The front wall of a robot's plastic leg would give way when a knee meets it. A steel column stands well behind; tie the wall to it.

Datum: the M4 screw's axis at the wall's inner face.
- The wall leans forward 8° as it rises. Across its width it slopes 3° to the rear toward the outside.
- The column is a 30 mm square tube. Its outer face lies 12.8 mm inboard of the datum.
- That face has an M4 thread on its centre line, 215.4 mm behind the datum and 30.3 mm above it.
- The wall's screw comes in from the front, and nobody can hold a nut behind it.
- Push: 100 N, straight back.

There is one in each leg, 240 a year, and one shape should serve both.

The tie is a long strip with one bent end, cut from 2 mm S235 and zinc-plated. It runs square to the leaning wall, so it climbs 8° and its two holes lie 215.4 / cos 8° = 217.5 mm apart along the strip.

The long leg lies flat on the column's outer face. The short foot turns outward behind the wall and is bent to 87°, which matches the wall's 3° slope. A clinch nut in the foot's 5.4 mm hole takes the screw from the front with no hand behind.

Width is 30 mm. As a pinned strut it would buckle at about π² × 210,000 × 20 / 217.5² = 880 N. The push enters 11.8 mm off the strip's middle, so at the column's hole it bends with 100 × 11.8 / 17 = 69 MPa. Both are well clear at 100 N.

The piece is symmetrical about its mid-width, so turned over it fits the other leg.

The model, in build123d:

```python
"""Leg stay. Runs from the column to the screw in the leg's front; the origin is that screw's axis at the wall's inner face.

Drawn lying level: y runs along the strip to the column, and in the robot it climbs 8 degrees.
"""

import math
from build123d import *

WALL = 3
DRAFT = 3
CLEAR = {2: 2.4, 3: 3.4, 4: 4.5, 5: 5.5, 6: 6.6, 8: 9}  # clearance holes for screws
CLINCH_HOLE = 5.4
FOOT_Z = 329
LEG_X = 84
LEG_FRONT = -71
FRONT_LEAN = 8
LEG_SCREW_X = 127
LEG_SCREW_Z = 397
TUBE = 30
COLUMN_Y = 140
FRAME_T = 2
FRAME_X = LEG_X + TUBE
LEG_STAY_W = 30


def sin(angle):
    return math.sin(math.radians(angle))


def cos(angle):
    return math.cos(math.radians(angle))


def tan(angle):
    return math.tan(math.radians(angle))


def facing(origin, normal, across=(1, 0, 0)):
    """The place whose z is normal."""
    normal = Vector(normal).normalized()
    across = Vector(0, 1, 0) if abs(normal.dot(Vector(across))) > 0.99 else Vector(across)
    return Plane(origin, across - normal * across.dot(normal), normal).location


def spot(place, x, y, z=0):
    return (place * Pos(x, y, z)).position


def corners_of(corners, closed):
    for k, (x, y, *radius) in enumerate(corners):
        here = Vector(x, y)
        come = here - Vector(*corners[k - 1][:2])
        go = Vector(*corners[(k + 1) % len(corners)][:2]) - here
        if not closed:
            come, go = (go if k == 0 else come), (come if k == len(corners) - 1 else go)
        yield here, come.normalized(), go.normalized(), sum(radius)


def inset(corners, by, closed=True):
    """The parallel outline, so far to the left."""
    result = []
    for here, come, go, radius in corners_of(corners, closed):
        point = here + Vector(0, 0, 1).cross(come + go) * (by / (1 + come.dot(go)))
        result.append((point.X, point.Y, radius and radius - by * math.copysign(1, come.cross(go).Z)))
    return result


def outline(corners):
    """The face inside an outline."""
    ends, edges = [], []
    for here, come, go, radius in corners_of(corners, True):
        half = come.get_angle(go) / 2
        ends.append((here - come * radius * tan(half), here + go * radius * tan(half)))
        if radius:
            middle = here + (go - come).normalized() * radius * (1 / cos(half) - 1)
            edges.append(Edge.make_three_point_arc(ends[-1][0], middle, ends[-1][1]))
    edges += [Edge.make_line(a[1], b[0]) for a, b in zip(ends, ends[1:] + ends[:1]) if (a[1] - b[0]).length > 1e-6]
    face = Face(Wire(edges))
    return face if face.normal_at().Z > 0 else -face


def strip(corners, thickness):
    """The section of a bent sheet; it lies to the left of the corners' line."""
    return outline([*corners, *reversed(inset(corners, thickness, closed=False))])


def pierce(places, diameter, reach=12):
    """Holes through the wall that the places lie on."""
    with Locations(*places):
        Cylinder(diameter / 2, reach, mode=Mode.SUBTRACT)


def leg_front(z):
    return LEG_FRONT - (z - FOOT_Z) * tan(FRONT_LEAN), z


LEG_WALL = {side: facing((side * LEG_X, *leg_front(LEG_SCREW_Z)), (side * sin(DRAFT), -cos(DRAFT) * cos(FRONT_LEAN), -cos(DRAFT) * sin(FRONT_LEAN)), (side, 0, 0))
            * Pos((LEG_SCREW_X - LEG_X) / cos(DRAFT), 0, 0) for side in (-1, 1)}
LEG_STAY_END = spot(LEG_WALL[1], 0, 0, -WALL)

x, reach = FRAME_X - LEG_STAY_END.X, (COLUMN_Y - LEG_STAY_END.Y) / cos(FRONT_LEAN)
with BuildPart() as stay:
    with BuildSketch():
        add(strip([(x, reach + 13), (x, x * tan(DRAFT), 2 * FRAME_T), (14, 14 * tan(DRAFT))], FRAME_T))
    extrude(amount=LEG_STAY_W / 2, both=True)
    pierce([facing((x, reach, 0), (1, 0, 0))], CLEAR[4])
    pierce([facing((0, 0, 0), (sin(DRAFT), -cos(DRAFT), 0))], CLINCH_HOLE)

result = stay.part
```
